Each of the two feet under a laser cutter's moving bridge has two upright plates, one behind the other, and needs both open sides closed against dust and braced against racking along the travel; with two sides a foot, that makes 480 parts a year. The uprights are 15 mm thick, their centres 385 mm apart, and each has M5 threads in its edge 65 and 115 mm above the bed's deck; the bridge's floor lies 134 mm above the deck, and the uprights' lower ends 5 mm. A fixed guide, an angle, runs along the bed on the outer side only: its foot, 2 mm thick, lies on the deck under the moving part, and its lip rises to 16 mm, 10 mm outside the uprights. The drive can push with 640 N, at worst all through one foot, and a technician removes one with a hex key to reach the belt's tensioning screw.

One flat plate can both close the side and act as a shear panel between the uprights. Its share is 640 / 2 = 320 N, and over its section, 128.5 x 6 mm, that is only 0.4 MPa.

It is 400 mm long, flush with the outer faces of both uprights, and 128.5 mm high. The lower edge runs 5 mm above the deck, level with the uprights' lower ends and 3 mm over the guide's foot, and the outer plate passes 4 mm inside the guide's lip. An edge high enough to pass over the lip, 20 mm above the deck, would not close the side against dust: on the table side nothing covers the slot under it. Only the running gap of 5 mm stays, the same as under the uprights. The upper edge stops 0.5 mm below the bridge's floor, so the floor seats on the uprights and not on this plate.

Four 5.5 mm holes take M5 screws, two at each end, 50 mm apart in height so that the joint resists turning. Removing them frees the whole side toward the table, from which the belt's screw is reached. The lowest 11 mm of the outer plate stand behind the guide's lip, with 0.5 mm free above the plate, so it does not pull straight off; it must go on before the bridge's floor. The part is laser-cut from 6 mm 6061-T6, with 3 mm corners, and anodised. It needs no bend and no milling.

The part in build123d (millimetres):

```python
"""Foot cheek. z runs up from the floor, with the bed's deck at 700."""

from build123d import *

CLEAR = {3: 3.4, 4: 4.5, 5: 5.5, 6: 6.6, 8: 9}
DECK = 700
FOOT_GAP = 5  # from the deck to the uprights' lower ends and this plate's edge
FOOT_LONG = 400
UPRIGHT = 15
FOOT_CHEEK = 6
UPRIGHT_U = (FOOT_LONG - UPRIGHT) / 2
FOOT_CHEEK_SCREWS_Z = (765, 815)
END_DECK_Z = (834, 842)
ADD, CUT = Mode.ADD, Mode.SUBTRACT
NEAR, FAR = SIDES = (-1, 1)
ACROSS = {"x": Plane.YZ, "y": Plane.XZ, "z": Plane.XY}


def about(size, middle=0):
    return middle - size / 2, middle + size / 2


def rectangles(centres, wide, high, radius=0):
    with BuildSketch() as sketch:
        with Locations(*centres):
            RectangleRounded(wide, high, radius) if radius else Rectangle(wide, high)
    return sketch.sketch


def window(across, up, radius=0):
    return rectangles([(sum(across) / 2, sum(up) / 2)], abs(across[1] - across[0]), abs(up[1] - up[0]), radius)


def circles(centres, d):
    with BuildSketch() as sketch:
        with Locations(*centres):
            Circle(d / 2)
    return sketch.sketch


def prism(axis, sketch, span, mode=ADD):
    """Extrudes a sketch, drawn on the other two axes, over a span of this one."""
    low, high = sorted(span)
    plane = ACROSS[axis].offset(-high if axis == "y" else low)
    extrude(plane * sketch, amount=high - low, dir=plane.z_dir, mode=mode)


def holes(axis, centres, d, span):
    prism(axis, circles(centres, d), span, CUT)


with BuildPart() as part:
    prism("y", window(about(FOOT_LONG), (DECK + FOOT_GAP, END_DECK_Z[0] - 0.5), 3), about(FOOT_CHEEK))
    holes("y", [(end * UPRIGHT_U, z) for end in SIDES for z in FOOT_CHEEK_SCREWS_Z], CLEAR[5], about(FOOT_CHEEK))

result = part.part
```
